This is the sprung arm that carries a robot's rear castor, ten a year, used indoors. Take the pivot axis as datum.

The pivot is an 8 mm pin in a saddle with a 32.2 mm wide slot. Two bought flanged bushes run on it (10 mm outside, flange 1 mm thick). The slot's roof is 17 mm above the pivot and reaches 70 mm behind it. The castor bolts on from below: kingpin 148 mm behind the pivot, mounting face 13 mm below it, plate 90 × 60, four M6 at 74 × 44, wheel up to 40 mm off the kingpin. A 25 mm die spring presses down 52 mm behind the pivot on a seat 7 mm above it, with 528 N at rest and 748 N at the top of the travel. The travel is 6.9 degrees up and 2.95 down. A fixed 6 mm cross pin, 29 mm behind the pivot at its height, has to end it both ways.

The arm is cut from 20 mm steel plate. That thickness fills the height between the castor's face and the spring's seat, and leaves room for two cross holes. Bending hardly matters: 748 N on the spring balances 207 N at the wheel, 136 mm further back, and 28 N m on a 30 × 20 section gives 14 MPa.

The arm is 30 mm wide, so with both bush flanges it has 0.2 mm of play in the slot. Behind the saddle it widens to 94 mm for the castor's plate. The M6 threads go 10 mm up from below.

The stop needs no extra piece. The cross pin passes through an 11 mm hole set 1 mm lower than the pin, which leaves 3.5 mm one way and 1.5 the other. At 29 mm from the pivot that makes 6.9 and 2.95 degrees. The thinnest wall, 2 mm, lies over the pivot bore. The laser cuts the outline, a jig guides the holes, and zinc plating protects the steel.

The model, in CadQuery:

```python
"""Castor rocker. The pivot axis lies along x at y = 60, z = 98; +y is to the rear, +z up."""

import cadquery as cq

PITCH = {2: 0.4, 2.5: 0.45, 3: 0.5, 4: 0.7, 5: 0.8, 6: 1, 8: 1.25}
FLOOR_Z = 85
CASTORS = [(-88, -208), (100, 208)]  # their kingpins
CASTOR_PLATE = (90, 60)
CASTOR_HOLES = (74, 44)
ROCKER_PIVOT = (60, 98)
ROCKER_W = 30
ROCKER_T = 20
ROCKER_BUSH = (10, 9.5, 15, 1)
ROCKER_STOP = (29, -1)
ROCKER_STOP_HOLE = 11
SADDLE_Y = (48, 130)


def tap(body, plane, spacing, m, depth):
    """Blind threads, their core holes three pitches deeper."""
    holes = plane.rarray(*spacing, 2, 2)
    core = holes.circle(round(m - PITCH[m], 2) / 2).extrude(depth + 3 * PITCH[m])
    thread = holes.circle(m / 2).extrude(depth)
    return body.cut(core).cut(thread)


def symmetric(half):
    """A whole outline from its right half."""
    return [*half, *((-x, y) for x, y in reversed(half))]


def round_corners(body, y, r):
    """Round the upright edges at this y."""
    return body.edges("|Z").filter(lambda e: abs(e.Center().y - y) < 0.01).fillet(r)


def make_castor_rocker():
    (y, z), kingpin, (wide, long) = ROCKER_PIVOT, CASTORS[1][1], (v / 2 + 2 for v in CASTOR_PLATE)
    rocker = (
        cq.Workplane("XY", origin=(0, 0, FLOOR_Z))
        .polyline(symmetric([
            (ROCKER_W / 2, SADDLE_Y[0]),
            (ROCKER_W / 2, kingpin - long - 20),
            (wide, kingpin - long),
            (wide, kingpin + long),
        ]))
        .close()
        .extrude(ROCKER_T)
    )
    rocker = round_corners(rocker, SADDLE_Y[0], 2)
    rocker = round_corners(rocker, kingpin - long - 20, 20)
    rocker = round_corners(rocker, kingpin - long, 6)
    rocker = round_corners(rocker, kingpin + long, 6)

    cross_holes = (
        cq.Workplane("YZ")
        .moveTo(y, z)
        .circle(ROCKER_BUSH[0] / 2)
        .moveTo(y + ROCKER_STOP[0], z + ROCKER_STOP[1])
        .circle(ROCKER_STOP_HOLE / 2)
        .extrude(ROCKER_W / 2, both=True)
    )
    rocker = rocker.cut(cross_holes)
    return tap(rocker, cq.Workplane("XY", origin=(0, kingpin, FLOOR_Z)), CASTOR_HOLES, 6, 10)


result = make_castor_rocker()
```
